Twelve coils end at the rear of this stator, and their 24 wire ends have to meet a circuit board. The part insulates the coils from the iron and presents the terminals. z = 0 is the stack's rear face, positive away from it.

Iron: teeth 6.5 wide from radius 23 to 33.5 mm; 2.0 mm holes at radius 34.8, at 0°, 150° and 210°. Liners 0.25 thick stand out 3 and must stay put. End turns rise 8.3; the needle is 1.6.

Board: underside at z 9.5, 1.6 thick, with 24 holes at radius 35, 7.5° either side of each tooth, and a 2.2 mm guide hole at 0°. Terminal pins are 1.2 x 8 mm, with a foot knurled to 1.35 mm, pressed 3 deep. Three 2.5 mm thermistor beads must touch the end turns between coils. The housing bore is 77 mm. 150 °C, 640 V, potted; 12,000 per year.

Soldering heat and a hot winding suit PPS-GF40, and moulding makes all 24 terminal seats at once.

Each pin has its own block, 6.5 mm high, with a 1.192 mm hole 3 mm deep, into which the pin's knurl bites. The pin's tip then stands at 11.5 mm, 0.4 mm through the board. A notch in the rim above each block lets the wire out to its pin. The rim is 9.5 mm high, so the board rests on it clear of the 8.3 mm end turns. A 2 mm post, 13 mm high, enters the guide hole before the pins arrive and sets the board's angle.

Saddles 4 mm high carry the coils, and their overhang at 3 mm holds the liners in. Inner cheeks stand 2.4 mm apart: the needle passes, and a 2.5 mm bead is lightly pinched. Three unevenly spaced pegs of 2.04 mm fix the part in one position.

The model, in CadQuery:

```python
"""Rear insulator."""

from math import cos, radians, sin, tan
import cadquery as cq


def polar(r, angle):
    return r * cos(radians(angle)), r * sin(radians(angle))


DRAFT = 1.5
LEAD_IN = 0.5
TEETH = 12
HALF_PITCH = 180 / TEETH
TOOTH_W = 6.5
YOKE_R = 33.5
PEG_R, PEG_HOLE, PEG_FIT, PEG_L = 34.8, 2, 0.04, 4
PEGS = [polar(PEG_R, a) for a in (0, 150, 210)]  # uneven, so that each insulator goes on one way only
LINER_T = 0.25
LINER_OVER = 3
MOULD_DRAFT = 0.6
BASE_R = 36.3
BASE_T = 1.5
RIM_T = 1.2
REAR_RIM_H = 9.5
SADDLE_X, SADDLE_H, SADDLE_WALL, CHEEK_T, CHEEK_H, CHEEK_GAP = 23.2, 4, 1.2, 1, 7.5, 2.4
BLOCK_W, BLOCK_T, BLOCK_TOP, GUIDE_D, GUIDE_H = 3.2, 2.9, 6.5, 2, 13
PIN_R = 35
PIN_D = 1.2
PIN_IN = 3
PIN_FIT = 0.008
COIL_X = 25.1


def turned(points):
    """A solid of revolution about Z from its half section: (radius, z)."""
    return cq.Workplane("XZ").polyline(points).close().revolve(360, (0, 0, 0), (0, 1, 0))


def around(shape, count, start=0):
    """Copies of a shape, evenly spaced about Z."""
    return cq.Workplane("XY").polarArray(0, start, 360, count).eachpoint(lambda loc: shape.val().moved(loc))


def rounded(length, width, r):
    """A rectangle with rounded corners."""
    return cq.Sketch().rect(length, width).vertices().fillet(r)


def tooth_half(x, gap):
    """Half the width at x of what stands on a tooth and leaves this gap to its neighbour."""
    return x * tan(radians(HALF_PITCH)) - gap / 2 / cos(radians(HALF_PITCH))


def insulator_body(rim_h):
    """A base on the yoke, a rim behind the end turns, and on each tooth a saddle and an inner cheek; z = 0 on the stack."""
    lean, rim = tan(radians(MOULD_DRAFT)), YOKE_R + RIM_T
    # Its top overhangs the liners' ends, and holds them in the slots
    half, over = TOOTH_W / 2, TOOTH_W / 2 + LINER_T
    r = SADDLE_H - LINER_OVER
    mid_y, mid_z = over - r + r * cos(radians(45)), LINER_OVER + r * sin(radians(45))
    saddle = (
        cq.Workplane("YZ", origin=(SADDLE_X, 0, 0))
        .moveTo(-half, 0)
        .lineTo(half, 0)
        .lineTo(half, LINER_OVER)
        .lineTo(over, LINER_OVER)
        .threePointArc((mid_y, mid_z), (over - r, SADDLE_H))
        .lineTo(r - over, SADDLE_H)
        .threePointArc((-mid_y, mid_z), (-over, LINER_OVER))
        .lineTo(-half, LINER_OVER)
        .close()
        .extrude(YOKE_R + RIM_T / 2 - SADDLE_X)
    )
    cheek = (
        cq.Workplane("XY", origin=(0, 0, LINER_OVER))
        .polyline([(x, side * tooth_half(x, CHEEK_GAP)) for x, side in ((COIL_X - CHEEK_T, -1), (COIL_X, -1), (COIL_X, 1), (COIL_X - CHEEK_T, 1))])
        .close()
        .extrude(CHEEK_H - LINER_OVER, taper=MOULD_DRAFT)
    )
    body = turned([(YOKE_R, 0), (BASE_R, 0), (BASE_R, BASE_T), (rim, BASE_T), (rim - lean * (rim_h - BASE_T), rim_h),
                   (YOKE_R + lean * (rim_h - LINER_OVER), rim_h), (YOKE_R, LINER_OVER)])
    return body.union(around(saddle.union(cheek), TEETH))


def rear_insulator_body():
    """It has a block for each terminal pin, under a notch in the rim, and a guide post that clocks the interconnect ring."""
    inset = BLOCK_TOP * tan(radians(MOULD_DRAFT))
    block = (
        cq.Workplane("XY", origin=(PIN_R, 0, 0))
        .placeSketch(
            rounded(BLOCK_T, BLOCK_W, 0.5),
            rounded(BLOCK_T - 2 * inset, BLOCK_W - 2 * inset, 0.5).moved(cq.Location(cq.Vector(0, 0, BLOCK_TOP))),
        )
        .loft(ruled=True)
    )
    notch = (
        cq.Workplane("YX", origin=(YOKE_R, 0, REAR_RIM_H))
        .rect(BLOCK_W + 0.2, 4 * RIM_T)
        .extrude(REAR_RIM_H - BLOCK_TOP, taper=2 * MOULD_DRAFT)
    )
    top = GUIDE_D / 2 - (GUIDE_H - REAR_RIM_H) * tan(radians(MOULD_DRAFT))
    guide = turned([(0, 0), (GUIDE_D / 2 + 0.1, 0), (top, GUIDE_H - LEAD_IN), (top - LEAD_IN, GUIDE_H), (0, GUIDE_H)])
    return (
        insulator_body(REAR_RIM_H)
        .union(around(block, 2 * TEETH, HALF_PITCH / 2))
        .cut(around(notch, 2 * TEETH, HALF_PITCH / 2))
        .union(guide.translate((PIN_R, 0, 0)))
    )


def with_pegs_and_corings(body):
    """An insulator's underside: three pegs for the stack, and a coring in each saddle."""
    r = (PEG_HOLE + PEG_FIT) / 2
    peg = turned([(0, 0), (0, -PEG_L), (r - 0.3, -PEG_L), (r, 1 - PEG_L), (r, 0)])
    pegs = cq.Workplane("XY").pushPoints(PEGS).eachpoint(lambda loc: peg.val().moved(loc))
    coring = (
        cq.Workplane("XY", origin=((SADDLE_X + YOKE_R) / 2, 0, 0))
        .placeSketch(rounded(YOKE_R - SADDLE_X - 2 * SADDLE_WALL, TOOTH_W - 2 * SADDLE_WALL, 0.5))
        .extrude(SADDLE_H - SADDLE_WALL, taper=DRAFT)
    )
    return body.union(pegs).cut(around(coring, TEETH))


def pin_places():
    """The two pins of each tooth, as x and y."""
    return [polar(PIN_R, (k - 0.5) * HALF_PITCH) for k in range(2 * TEETH)]


pin_holes = (
    cq.Workplane("XY", origin=(0, 0, BLOCK_TOP))
    .pushPoints(pin_places())
    .circle((PIN_D - PIN_FIT) / 2)
    .extrude(-PIN_IN)
)

result = with_pegs_and_corings(rear_insulator_body()).cut(pin_holes)
```
